Please design the right ear of a toy robot cat. It stands on the head as a separate, differently coloured piece and should look like a cat's ear from the front, with a hollowed face.

Datum: x outward from the head's middle plane, y rearward, z up from the floor. The head's crown tops out at z 159 on the middle plane and falls away outward. The head has a slot for the ear, 1.35 mm wide in y, centred on y -7.5, from z 142 to 154, open outward from x 14. The ear is pushed on along a line that leans 20° outward from vertical, and must stay on for good.

The whole toy may be 190 mm high and 110 mm wide. Children will pull and bend the ear. We need 200,000 a year, for indoor use.

An ear this thick would sink and cool slowly if it were solid, so I make it a hollow ABS moulding, open toward the head. The mould has two halves, with a slide for the hollow. The back wall is 1.8 mm.

The face has a scoop with a raised bud on its floor. The hollow's front wall leans slightly, which leaves about 1.4 mm behind the deepest part of the scoop and lets the slide draw.

The foot is cut to the crown's own surface with 0.1 mm of room, so the ear sits closely on it and leaves a thin joint for glue. A tab 6 mm wide, 13 mm long and 1.3 mm thick enters the head's 1.35 mm slot. It leans 20°, along the line of fitting. The tab sets the ear's place fore and aft while the glue cures. Sideways the slot runs over 2 mm past the tab at each end, and the round crown would let the ear slide and lean, so a fixture must hold it until the glue has set. The tab is no reserve for the glue: its section modulus of 6 x 1.3²/6 = 1.7 mm³ in ABS, which yields at about 40 MPa, bears 68 N mm. That is 3 N at the tip, 20 mm above, and a straight pull draws the tab out. The glue alone must hold the ear against a child, so it has to be a solvent cement that welds ABS to ABS, laid round the whole foot. The tip ends near z 170, well inside the height allowed.

CAD program (CadQuery, mm):

```python
"""Ear right. Here x points to the cat's left, so this ear lies at negative x: the brief's outward x is -x."""

import math
import cadquery as cq

WALL = 1.8
SKIN_DRAFT = 1.5  # degrees: sculpted faces
HEAD = ([(23, 111, 2.6), (27, 127, 2.1), (23.5, 144, 2), (12, 155.5, 2.15), (-4, 159, 2.3), (-18, 156, 2.3), (-26.5, 148.5, 2.2), (-33.5, 137, 2.1),
         (-38.5, 124, 2.2), (-40, 114, 2.45), (-36, 103.5, 2.6), (-25, 98.8, 2.6), (-8, 98.3, 2.6), (11, 102, 2.8)], 32.5, (-5, 121, 0.05, 0.05))
EAR = [(20, 127), (31, 121), (33.8, 131), (34.7, 146), (33.3, 158), (30, 166.8), (25, 170), (19, 168.2), (11.6, 163), (5.5, 155), (10, 140)]  # (x, z)
EAR_Y, EAR_LEAN = -7, 20
EAR_FOOT = [(-20, 100), (30, 100), (30, 160), (-3.5, 131.5), (-8, 129.2), (-20, 128)]  # (y, z): the ear ends above this
EAR_FRONT = ([(*p, 2.8) for p in EAR], 3.6, (23, 148, 0.55, 0.7))
EAR_BACK = ([(*p, 2.1 if p[0] > 22 else 3.2) for p in EAR], 14, (22, 140, 0.1, 0.1))
EAR_SCOOP = ([(29, 138, 2), (30, 150, 2), (28.8, 160, 2), (25.5, 164.8, 2), (21, 162.5, 2), (15, 155, 2), (17, 142, 2)], 3, (24, 151, 0.3, 0.4))
EAR_BUD = ([(27.3, 152, 2), (27.6, 157, 2), (24.8, 161.6, 2), (20.5, 159.5, 2), (17.5, 153, 2), (22, 148, 2)], 2.4, (23.5, 155.5, 0.1, 0.1))
EAR_TAB_AT, EAR_TAB = (21.5, 148), (6, 1.3, 13)


def tan(degrees):
    return math.tan(math.radians(degrees))


def ear_plane(offset=0):
    """The plane between the ear's front and back, moved toward the front."""
    return cq.Plane.named("XZ", (0, EAR_Y - offset, 0))


def slab(points, start, end):
    """A prism along x from a (y, z) outline."""
    return cq.Workplane("YZ", origin=(start, 0, 0)).polyline(points).close().extrude(end - start)


def pillow(rows, height, crown, inset=0, plane=cq.Plane.named("YZ"), steps=13):
    """A smooth body that rises from an outline to a crown, with draft; it starts just behind the plane. inset gives a parallel skin."""
    cu, cv, flat_u, flat_v = crown
    base = [cq.Vector(u, v) for u, v, _ in rows]
    top = [cq.Vector(cu + flat_u * (p.x - cu), cv + flat_v * (p.y - cv)) for p in base]
    runs, fulls = [(p - q).Length for p, q in zip(base, top)], [r[2] for r in rows]
    run, full = sum(runs) / len(rows), sum(fulls) / len(rows)
    knots = [0.0]
    for p, q in zip(base, base[1:] + base[:1]):
        knots.append(knots[-1] + (q - p).Length)
    wires = []
    for k in range(-1, steps + 1):
        angle = math.radians(90 * k / steps)
        out, up = math.cos(angle), math.sin(angle)
        size = (abs(out) ** full + abs(up) ** full) ** (1 / full)
        out, up = out / size, up / size
        rise = min(max(up, 0), 1)
        slope = math.atan2(run * rise ** (full - 1), height * abs(out) ** (full - 1))
        ring = [q + (p - q) * ((1 - rise ** n) ** (1 / n) * (1 - tan(SKIN_DRAFT) * height * up / r)) for p, q, r, n in zip(base, top, runs, fulls)]
        along = [((b - p).normalized() + (p - a).normalized()).normalized() for a, p, b in zip(ring[-1:] + ring, ring, ring[1:] + ring[:1])]
        skin = [p + cq.Vector(-t.y, t.x) * (inset * math.cos(slope)) + cq.Vector(0, 0, height * up - inset * math.sin(slope)) for p, t in zip(ring, along)]
        edge = cq.Edge.makeSpline([plane.toWorldCoords(p) for p in skin], periodic=True, parameters=knots)
        wires.append(cq.Wire.assembleEdges([edge]))
    return cq.Workplane(obj=cq.Solid.makeLoft(wires))


def ear_half(depth):
    """A block on one side of the ear's plane: the front if depth is positive, else the back."""
    return cq.Workplane(ear_plane()).center(20, 145).rect(60, 80).extrude(depth)


def ear_tab():
    width, thick, length = EAR_TAB
    return (
        cq.Workplane(ear_plane())
        .transformed(offset=(*EAR_TAB_AT, -0.15), rotate=(0, 0, -EAR_LEAN))
        .rect(width, length)
        .extrude(thick)
    )


def ear_hollow():
    """The room in the ear, open toward the head."""
    room = pillow(*EAR_BACK, WALL, ear_plane()).mirror("XZ", (0, EAR_Y, 0))
    return room.cut(slab([(-30, 100), (EAR_Y - 0.35, 100), (EAR_Y + 0.75, 200), (-30, 200)], -10, 70))


def ear_seat():
    """The head's crown and all below the ear's foot."""
    return pillow(*HEAD, -0.1).union(slab(EAR_FOOT, -1, 60))


def make_ear_left():
    back = pillow(*EAR_BACK, plane=ear_plane()).mirror("XZ", (0, EAR_Y, 0)).intersect(ear_half(-30))
    front = pillow(*EAR_FRONT, plane=ear_plane(), steps=7).intersect(ear_half(30))
    # Scoop in the face, with a bud on its floor
    face = EAR_FRONT[1] + 0.6
    scoop = pillow(*EAR_SCOOP, plane=ear_plane(face), steps=7).mirror("XZ", (0, EAR_Y - face, 0))
    bud = pillow(*EAR_BUD, plane=ear_plane(0.7), steps=7)
    return (
        back.union(front)
        .cut(scoop)
        .union(bud)
        .cut(ear_hollow())
        .cut(ear_seat())
        .union(ear_tab())
    )


result = make_ear_left().mirror("YZ")
```
